- Closes the servo bay on one face of a robot's right forearm, comes off by hand, and keeps eight servos from lifting out of their pockets.
- Datum: forearm axis at the bay's upper edge; x away from the thumb's side, y outward through the bay, z up.
- Bay: z = 0 to −106, open from y = 24 outward. Forearm section there 92 × 104 with corners of radius 26; the cover should continue it.
- The forearm's side walls, inside at x = ±43, have slots from y = 14.5 to 18.5, 8.6 high, at z = −21 and −44.
- Servo faces at y = 39.5, |x| from 1 to 35, rows at z = −13, −35, −57 and −79. Ø14 spools at x = ±10.5 stand up to y = 49 and turn. Below them a comb, |x| up to 27 and z = −89.5 to −99, stands up to y = 49.4, with corners of radius 4.
- A service plug at x = −43 to −31, on the thumb's side, z = −18 to −42 must be reachable with the cover on.
- 4 a year.

It is a shell that must snap on and keep the servos down without touching their spools. PA12 from the powder printer is tough enough for the catches and needs no tool.

The outside repeats the forearm's 92 × 104 mm section and radius, 105.5 mm high, which leaves 0.25 mm at each end of the bay. The outer wall is 2 mm thick, so its inside lies at y = 50, 1 mm above the spools and 0.6 mm above the comb, whose corners it clears by 0.3 mm.

Two upright ribs, 1.6 mm thick, stand at x = ±29. There they meet servo bodies and stay well outside the spools, which end at 17.5. They stop 0.05 mm above the servos.

Four tongues, 1.4 mm thick and 8 mm high, reach into the bay. Each has a nose that stands 0.78 mm into its slot, with a slope in front that bends it inward as the cover is pushed on.

A window 26 mm high, which starts 30.2 mm from the middle, leaves the service plug free. Its outer edge is set at 46 mm, so that it runs out through the cover's rounded flank. At 43.8 mm, enough to clear the plug, it would stop inside the flank and leave a lip there, 3 mm high, that thins from 1.1 mm to nothing and would print ragged and break off.

CAD program (CadQuery, mm):

```python
"""Right back-side cover. The origin lies on the forearm's axis, 484 above the brief's datum, and x and y are turned half round: the cover faces -y, and the thumb's side is +x."""

import cadquery as cq

SMALL_SERVO = (9.5, 24.5, 20, 23)  # from the output to the near end and the far end, width, depth
COVER_WALL = 2
TOWER_W, TOWER_D, TOWER_R, TOWER_WALL, TOWER_SIDE = 92, 104, 26, 3, 24
BAY_TOP = -484
BAY_BOTTOM = -590
TOWER_INSIDE = TOWER_W / 2 - TOWER_WALL
RACK_Y = 14.4
RACK_FLOOR = 2.1
SERVO_ROWS = [-497 - 22 * k for k in range(4)]
SERVO_FACE_Y = RACK_Y + RACK_FLOOR + SMALL_SERVO[3]
CATCH_Z, CATCH = (-505, -528), [(-0.15, 32), (-0.15, 18.2), (0.78, 18.2), (-0.5, 14.8), (-1.55, 14.8), (-1.55, 30), (-1, 33)]  # from the inside of the wall
SERVICE_WINDOW = (30.2, 46, -60, -33.5, -527, -501)  # runs out through the rounded flank, so that no thin lip is left there


def block(x0, x1, y0, y1, z0, z1):
    return cq.Workplane("XY", origin=(x0, y0, z0)).box(x1 - x0, y1 - y0, z1 - z0, centered=False)


def rounded_block(w, d, r, z0, z1):
    return cq.Workplane("XY", origin=(0, 0, z0)).rect(w, d).extrude(z1 - z0).edges("|Z").fillet(r)


def make_right_back_side_cover():
    """Snaps into the forearm's -y side; its ribs hold the servos down. It has the window for the service plug."""
    top, bottom = BAY_TOP - 0.25, BAY_BOTTOM + 0.25

    inside = rounded_block(2 * TOWER_INSIDE - 0.3, TOWER_D - 2 * COVER_WALL, TOWER_R - TOWER_WALL, bottom, top)
    for x in (-29, 29):
        inside = inside.cut(block(x - 0.8, x + 0.8, -60, -SERVO_FACE_Y - 0.05, SERVO_ROWS[-1] - 8, top))

    cover = (
        rounded_block(TOWER_W, TOWER_D, TOWER_R, bottom, top)
        .cut(inside)
        .cut(block(-50, 50, -TOWER_SIDE, 60, bottom, top))
    )

    for z in CATCH_Z:
        for way in (1, -1):
            catch = (
                cq.Workplane("XY", origin=(0, 0, z - 4))
                .polyline([(way * (TOWER_INSIDE + x), -y) for x, y in CATCH])
                .close()
                .extrude(8)
            )
            cover = cover.union(catch)

    return cover.cut(block(*SERVICE_WINDOW))


result = make_right_back_side_cover()
```
